The operator's end of a yard machine has a sloping seat with a power button and an indicator lamp. This part gives that seat a clean, wipeable face.

Datum: centre of the seat, x to the right, y up the slope, in mm.

- The flat seat is 78 wide and 59 high.
- A half-round antenna housing rises through its upper part. Where it cuts the seat it is an ellipse centred at (0, 37.3), with half-axes of 10.5 across and 45 along the slope.
- Button: 12 mm thread at (22, −11). A sealing washer, 15 outside, is squeezed on the part's face around it.
- Lamp: 3 mm, at (−22, −11), shining through.
- Rain, sun and wet gloves; no load beyond the button's clamping.
- 1,000 a year.

A flat face with no load needs only a film: 0.5 mm self-adhesive polycarbonate, cut in one stroke on a steel-rule die. It has to be a UV-stabilised grade, as plain polycarbonate yellows and turns brittle in the sun. The die is cheap enough for 1,000 a year and cuts the notch and both holes in register.

The outline is 73 × 53 mm with 1 mm corners, so a border of at least 2 mm of seat stays free and the film's edge doesn't ride up its sides. The notch follows the antenna housing's ellipse with 0.4 mm of room at the sides and 0.5 mm at its tip. It ends 8.2 mm below the centre, which leaves an 18 mm band that joins the two halves.

The button's hole is 12.2 mm: it clears the thread and leaves a ring 1.4 mm wide under the 15 mm washer. The lamp's hole is 3.1 mm.

The part in FreeCAD (millimetres):

```python
"""Front panel."""

import math
import FreeCAD as App
import Part
from FreeCAD import Vector

panel_depth = 25
panel_slope = 13.5
panel_size = (73, 53, 0.5)
button_at, lamp_at = (22, -11), (-22, -11)
button_hole, lamp_hole = 12.2, 3.1
corner_r = 1
nose_r = 10.5
nose_axis = 16.3


def sin(angle):
    return math.sin(math.radians(angle))


def cos(angle):
    return math.cos(math.radians(angle))


def panel_outline():
    """The film, notched round the antenna's nose."""
    centre, long, short = (panel_depth - nose_axis) / sin(panel_slope), nose_r / sin(panel_slope) + 0.5, nose_r + 0.4
    on_notch = lambda angle: Vector(short * sin(angle), centre - long * cos(angle), 0)
    film = Part.makePlane(panel_size[0], panel_size[1], Vector(-panel_size[0] / 2, -panel_size[1] / 2, 0))
    edges = []
    for arc in ((-84, -62, -42), (-42, -29, -16), (-16, 0, 16), (16, 29, 42), (42, 62, 84)):
        edges.append(Part.Arc(*map(on_notch, arc)).toShape())
    edges.append(Part.makeLine(on_notch(84), on_notch(-84)))
    film = film.cut(Part.Face(Part.Wire(edges)))
    for at, hole in ((button_at, button_hole), (lamp_at, lamp_hole)):
        film = film.cut(Part.Face(Part.Wire(Part.makeCircle(hole / 2, Vector(*at, 0)))))
    return film.Faces[0]


panel = panel_outline().extrude(Vector(0, 0, panel_size[2]))

# round the four outer corners
corners = [
    e for e in panel.Edges
    if abs(abs(e.CenterOfMass.x) - panel_size[0] / 2) < 0.01
    and abs(abs(e.CenterOfMass.y) - panel_size[1] / 2) < 0.01
]
panel = panel.makeFillet(corner_r, corners)

result = panel
Part.show(result)
```
